This plate carries the foot of a cabinet door of about 20 kg and stops its swing at 105°. All sizes are from the pivot axis, which stands 19 mm in front of the cabinet. The door turns on a 10 mm pin in a flanged bush, 12 mm outside, whose 1 mm flange bears the door. A second 10 mm pin circles at 26 mm radius. With the door shut it stands 25.9 mm to the left and 2.3 mm forward, and it moves counter-clockwise seen from above. Both pins reach 7 mm below the door, and a cover begins 9 mm below it. A leg welded underneath lies against the cabinet, from 48 mm left to 8 mm right. Someone may pull the open door with 100 N at its handle, 813 mm out. We need 600 a year, for an indoor laboratory.

The hard case is the stop, not the door's weight: 100 N x 813/26 = 3.1 kN on the second pin. It reaches 6 mm into the plate, so the bearing stress is 3,100/(10 x 6) = 52 MPa, well within S355.

The plate is 6.35 mm thick. With the 1 mm bush flange it takes 7.35 of the 9 mm between door and cover. The second pin runs in a curved slot 10.8 mm wide, whose far end stops the door at 105°. At the shut end the slot runs on by about 3°, so the door closes on the magnet at its handle and not on the pin.

The plate's front right corner is rounded to 14 mm, nearly concentric with the slot's end, and leaves about 8 mm of steel round it. The flat outline is laser cut. The 12 mm bush seat is reamed after welding, so heat can't distort it, and nickel plating protects the bare plate.

CAD program (CadQuery, mm):

```python
"""Lower hinge, in the cabinet's coordinates: the origin is on the floor at the middle of the cabinet's front, y points to the rear, and the pivot axis stands at PIVOT."""

import math

import cadquery as cq

THICK_PLATE = 6.35
MOST_OPEN = 105
PIVOT, STOP_R, STOP_ANGLE = (388, -19), 26, 185  # the stop pin runs in a slot of the lower hinge
DOOR_PIN_D = 10
BUSH_D = 12
HINGE_LEG = (340, 396, 87)  # left, right, low
DOOR_LOW = 134


def around_pivot(r, angle):
    a = math.radians(angle)
    return PIVOT[0] + r * math.cos(a), PIVOT[1] + r * math.sin(a)


z, (left, right), nose = DOOR_LOW - 1, HINGE_LEG[:2], (410, -57)
top = cq.Workplane("XY", origin=(0, 0, z))

hinge = (
    top.polyline([(left, 0), (left, nose[1]), nose, (nose[0], -28), (right, 0)])
    .close()
    .extrude(-THICK_PLATE)
)
for x, y, r in ((left, nose[1], 40), (*nose, 14), (nose[0], -28, 10)):
    corner = cq.selectors.NearestToPointSelector((x, y, z - THICK_PLATE / 2))
    hinge = hinge.edges("|Z").edges(corner).fillet(r)

# the stop pin's slot
start = STOP_ANGLE - 2
end = start + MOST_OPEN + 1.1
middle = (start + end) / 2
inner = STOP_R - (DOOR_PIN_D + 0.8) / 2
outer = STOP_R + (DOOR_PIN_D + 0.8) / 2
swing = (
    top.moveTo(*around_pivot(outer, start))
    .threePointArc(around_pivot(outer, middle), around_pivot(outer, end))
    .tangentArcPoint(around_pivot(inner, end), relative=False)
    .threePointArc(around_pivot(inner, middle), around_pivot(inner, start))
    .tangentArcPoint(around_pivot(outer, start), relative=False)
    .close()
    .extrude(-THICK_PLATE)
)
bush = top.moveTo(*PIVOT).circle(BUSH_D / 2).extrude(-THICK_PLATE)

result = hinge.cut(swing).cut(bush)
```
